Two plates, one on each side, join the steering tube of an aircraft's nose leg to the cross tube on which the leg folds. Take as datum the steering axis at the height of the cross tube. The steering tube is 104 mm outside and reaches from 15 to 150 mm below the datum. The cross tube is 66 mm outside, passes through both plates, and is centred 95 mm behind the datum. In the worst landing one plate takes 50 kN along the leg and a moment of 1.8 kN·m, both at the steering axis. Everything is welded, then hardened to a yield of about 930 MPa. Four plates are needed a year.

Each plate lies against the flank of the steering tube and is welded along it, so a flat profile is enough. I cut it by laser from 8 mm 42CrMo4, which hardens together with the tubes.

The outline follows the load. A ring of 44 mm radius surrounds the cross tube and leaves about 11 mm of steel for the weld. From there the plate runs down and forward to the steering tube, and ends in corners of 10 mm radius. It meets that tube between about 38 and 124 mm below the datum, clear of both its ends.

Midway, 40 mm behind the steering axis, the plate is about 118 mm deep. Bending there is (50 × 0.04 + 1.8) kN·m over 8 × 118² / 6 mm³, or 205 MPa.

The hole is 66.3 mm, so the plate slides over the cross tube before welding.

CAD program (build123d, mm):

```python
"""Cheek. Joins the nose leg's head tube to its trunnion: x aft, y up."""

import math
from build123d import *

NOSE_OFFSET = 95
HEAD_TUBE = (-150, -15)
TUBE_D = 66
CHEEK_T = 8
CUT = Mode.SUBTRACT


def belt(*posts):
    """The face inside a band laid anticlockwise round corners (x, y) and round posts (x, y, radius)."""
    ring = [(Vector(p[0], p[1]), p[2] if len(p) > 2 else 0) for p in posts]
    runs, edges = [], []
    for (a, ra), (b, rb) in zip(ring, ring[1:] + ring[:1]):
        turn = math.atan2((b - a).Y, (b - a).X) - math.acos((ra - rb) / (b - a).length)
        out = Vector(math.cos(turn), math.sin(turn))
        runs.append((a + out * ra, b + out * rb))
    for (p, q), (s, _) in zip(runs, runs[1:] + runs[:1]):
        edges.append(Edge.make_line(p, q))
        if (s - q).length > 1e-6:
            edges.append(Edge.make_tangent_arc(q, q - p, s))
    return Face(Wire(edges))


def plate(thickness, outline, round_holes=(), windows=()):
    """A flat piece about z = 0."""
    with BuildPart() as piece:
        with BuildSketch():
            add(outline)
            for window in windows:
                add(window, mode=CUT)
            for x, y, diameter in round_holes:
                with Locations((x, y)):
                    Circle(diameter / 2, mode=CUT)
        extrude(amount=thickness / 2, both=True)
    return piece.part


low, high = HEAD_TUBE

result = plate(CHEEK_T, belt((-6, low + 36, 10), (24, low + 36, 10), (NOSE_OFFSET, 0, 44), (-6, high - 44, 10)), [(NOSE_OFFSET, 0, TUBE_D + 0.3)])
```
